- Tread of a drive wheel on a 600 kg warehouse vehicle; 2,000 a year.
- Load: 1.05 kN on each wheel under a centred rack, with 0.63 kN of traction, at 2 m/s on dusty concrete.
- Datum: the rim's inner end, on the wheel's axis, mm.
- Rim: 139 outside, 43 long, with a 0.5 chamfer at the inner end.
- Ground: 77.5 below the axle.
- Mudguard: radius 89 about the axle's mean place; the wheel moves 7.4 up and down in it.
- A flat cover disc lies on the rim's outer end.
- The tread must not creep on its rim.

Traction of 0.63 kN at 77.5 mm is a torque of 49 N m between tyre and rim. Spread over the whole seat that is only about 0.04 MPa of shear, so a bond is enough and no keying is needed. I injection mould the tyre straight onto the primed rim, in thermoplastic polyurethane of 92 Shore A: hard enough to roll easily, and resistant to wear.

The ground and the rim leave 8 mm of tread, for an outside diameter of 155 mm. At the end of its travel the wheel still clears the mudguard by about 4 mm.

The tyre is 42 mm wide, 1 mm short of the rim's outer end, so it can't press on the cover disc. Its inner edge wraps the rim's chamfer. The tread's edges are rounded 2 mm inside and 1 mm outside, and each shoulder has 36 sipes, 1 mm deep and 14 mm long.

CAD program (CadQuery, mm):

```python
"""Tyre. Polyurethane of 92 Shore A, moulded onto the rim."""

import cadquery as cq

WHEEL_D = 155
TREAD = (279, 321)
SIPES, SIPE = 36, (1, 1.5, 14)  # deep, wide and long, in both shoulders; straight across
RIM_D = 139

width = TREAD[1] - TREAD[0]
tyre = (
    cq.Workplane("XZ")
    .moveTo(RIM_D / 2, 0.5)
    .lineTo((RIM_D - 1) / 2, 0)
    .lineTo(WHEEL_D / 2 - 2, 0)
    .tangentArcPoint((2, 2))
    .lineTo(WHEEL_D / 2, width - 1)
    .tangentArcPoint((-1, 1))
    .lineTo(RIM_D / 2, width)
    .close()
    .revolve(360, (0, 0), (0, 1))
)
sipes = (
    cq.Workplane("XY")
    .polarArray(WHEEL_D / 2, 180 / SIPES, 360, SIPES)
    .box(2 * SIPE[0], SIPE[1], 2 * SIPE[2])
)

result = tyre.cut(sipes).cut(sipes.translate((0, 0, width)))
```
